The hollow head that carries a drone's motor is open underneath and needs a removable lid that keeps grass off the leads but lets cooling air out. From the rotor's axis, with x outward, the head has a round nose of radius 28.5 mm centred at x = 3, then narrows on each side through two tangent arcs, the first of radius 40 mm, to a half width of 14.5 mm at x = −47; a round neck stands lower than the rim from x = −37 inward. M2.5 threads lie at (19, ±19.5) and (−19, ±18.5). The lid bears air and its own weight at 10 g, and on two of the six arms it rests against a leg fitting near (12, 0) when the arm is folded; 1,500 a year are required.

A flat lid is enough, so it is drilled and routed from 2 mm phenolic laminate. The sheet is light at the end of a long arm and cannot short a chafed lead.

The edge follows the head's outline, so nothing overhangs to catch grass. It stops at x = −36.5, half a millimetre before the neck, which would otherwise hold the lid off its rim.

Most of the middle is grille. Nine cross slots, 24 × 3.5 mm at a pitch of 5.5 mm, leave 2 mm bars. These meet the leg fitting, and the push they take is to be tested. Two lengthwise slots on each side, 26 and 20 mm long, use the width beyond them and stop short of the screws. A wider slot, 20 × 6.5 mm, lies toward the neck. The four screw holes are 2.9 mm, which gives the M2.5 screws some play against the threads.

CAD program (CadQuery, mm):

```python
"""Mount cover."""

import math
import cadquery as cq

M25_CLEAR = 2.9
PLATE_T = 2
LUG_CORNER = 1
HEAD_R = 28.5
HEAD_SHIFT = 3
FLANK_R = 40
CHEEK_X, CHEEK_W = -47, 29
LEAD_SLOT_X, LEAD_SLOT = -32.5, (20, 6.5)
COVER_SCREWS = [(x, side * y) for x, y in ((19, 19.5), (-19, 18.5)) for side in (1, -1)]
COVER_END = -36.5
GRILLE_W, GRILLE_PITCH, GRILLE_BARS, GRILLE_L, GRILLE_X = 3.5, 5.5, 9, 24, 2
GRILLE_SIDE = ((16, 26), (21.5, 20))  # lengthwise slots: offset, length


def head(thickness):
    """The pear shape of the mount: a round nose, then two tangent arcs a side down to the cheeks."""
    turn = 2 * math.atan((HEAD_R - CHEEK_W / 2) / (HEAD_SHIFT - CHEEK_X))
    waist = (HEAD_SHIFT - FLANK_R * math.sin(turn), HEAD_R - FLANK_R * (1 - math.cos(turn)))
    nose_mid = (HEAD_SHIFT + HEAD_R * math.sqrt(0.5), HEAD_R * math.sqrt(0.5))
    half = (
        cq.Workplane("XY")
        .moveTo(HEAD_SHIFT + HEAD_R, 0)
        .threePointArc(nose_mid, (HEAD_SHIFT, HEAD_R))
        .tangentArcPoint(waist, relative=False)
        .tangentArcPoint((CHEEK_X, CHEEK_W / 2), relative=False)
        .lineTo(CHEEK_X, 0)
        .close()
        .extrude(thickness)
    )
    return half.mirror("XZ", union=True)


beyond_end = (
    cq.Workplane("YZ", origin=(COVER_END, 0, 0))
    .rect(2 * HEAD_R, 2 * HEAD_R)
    .extrude(-HEAD_R)
)
cover = head(PLATE_T).cut(beyond_end).edges("|Z and <X").fillet(LUG_CORNER)

cover = cover.cut(
    cq.Workplane("XY", origin=(GRILLE_X, 0, 0))
    .rarray(GRILLE_PITCH, 1, GRILLE_BARS, 1)
    .slot2D(GRILLE_L, GRILLE_W, 90)
    .extrude(PLATE_T)
)
for y, length in GRILLE_SIDE:
    cover = cover.cut(
        cq.Workplane("XY")
        .pushPoints([(0, y), (0, -y)])
        .slot2D(length, GRILLE_W)
        .extrude(PLATE_T)
    )
cover = cover.cut(
    cq.Workplane("XY", origin=(LEAD_SLOT_X + GRILLE_X, 0, 0))
    .slot2D(*LEAD_SLOT, 90)
    .extrude(PLATE_T)
)
cover = cover.cut(
    cq.Workplane("XY")
    .pushPoints(COVER_SCREWS)
    .circle(M25_CLEAR / 2)
    .extrude(PLATE_T)
)

result = cover
```
